- Carries a small servo motor at the end of a ball screw, inside a narrow slide.
- Datum: the slide's flat bed and its centre line; distances along the slide count from the coupling's end.
- Motor: 32 mm in diameter, 125 g, axis 27 mm above the bed. Pilot 16 mm in diameter and 2 mm long; three M3 threads, 6 mm deep, on a 24 mm circle. Its face must be 9 mm from the coupling's end.
- Coupling: 16 mm in diameter, on the same axis.
- Bed: two M3 screws come up through it at ±15 mm, 5 mm from the coupling's end, and reach 6 mm above it.
- Motor leads run along the slide, 22.9 mm from the centre line and beyond. The cover's inside is 50.5 mm above the bed.
- Torque: about 0.02 N m.
- 30 a year.

With so little torque, alignment and space decide this part. It is a plain plate on edge, milled from 6061-T6 in two set-ups: 47 mm high, 44 mm wide and 8 mm thick.

At 8 mm it fills the space between motor and coupling but for 1 mm, and puts the motor's face where it belongs. The two foot threads sit in the middle of that thickness, with 2.5 mm of metal on each side of an M3. They are 8 mm deep for 6 mm of screw.

The width leaves 0.9 mm to the nearest lead. The height leaves 3.5 mm under the cover.

A 16 mm bore, 27 mm above the foot, centres the motor by its pilot. Round it are three 3.4 mm holes on a 24 mm circle. Their screw heads stand beside the coupling, with over 1 mm to spare, so they need no counterbores.

The part in CadQuery (millimetres):

```python
"""Motor bracket.

x is the height, and the bed lies at x = 90; y = 0 is the slide's centre line.
z runs along the slide toward the motor, and the coupling ends at z = 13.
"""

import cadquery as cq

PITCH = {2.5: 0.45, 3: 0.5, 4: 0.7, 5: 0.8, 6: 1.0, 8: 1.25, 10: 1.5, 12: 1.75}
TAP_DRILL = {2.5: 2.05, 3: 2.5, 4: 3.3, 5: 4.2, 6: 5.0, 8: 6.8, 10: 8.5, 12: 10.2}
CLEARANCE = {2.5: 2.9, 3: 3.4, 4: 4.5, 5: 5.5, 6: 6.6, 8: 9, 10: 11, 12: 13.5}
SLIDE = dict(back=80, bed=90, front=142, width=56, top=-268, bottom=72, cover=1.5, slot=11, slot_z=(-243, -37))
SCREW_X = 117  # axis of the 8 x 2 ball screw
BRACKET_Z = (14, 22)
SLIDE_MOTOR = dict(d=32, length=39, pilot=16, pcd=24)
BLOCK_SCREWS = {-262: 15, 18: 15}  # z of top block and motor bracket: half the pitch


def tap(places, m, depth):
    """Blind threads, drilled two pitches deeper."""
    thread = places.circle(m / 2).extrude(depth)
    core = places.circle(TAP_DRILL[m] / 2).extrude(depth + 2 * PITCH[m])
    return thread.union(core)


def both(y, z):
    return [(-y, z), (y, z)]


BRACKET_SPOTS = both(BLOCK_SCREWS[18], 18)


def make_motor_bracket():
    thick = BRACKET_Z[1] - BRACKET_Z[0]
    motor_face = cq.Workplane("XY", origin=(SCREW_X, 0, BRACKET_Z[0]))
    back = cq.Workplane("YZ", origin=(SLIDE["bed"], 0, 0))

    bracket = cq.Workplane("XY", origin=(SLIDE["bed"], 0, BRACKET_Z[0])).box(
        SCREW_X + 20 - SLIDE["bed"], 44, thick, centered=(False, True, False)
    )
    pilot = motor_face.circle(SLIDE_MOTOR["pilot"] / 2).extrude(thick)
    slide_motor_screws = (
        motor_face.polarArray(SLIDE_MOTOR["pcd"] / 2, 0, 360, 3)
        .circle(CLEARANCE[3] / 2)
        .extrude(thick)
    )
    return (
        bracket.cut(pilot)
        .cut(slide_motor_screws)
        .cut(tap(back.pushPoints(BRACKET_SPOTS), 3, 8))
    )


result = make_motor_bracket()
```
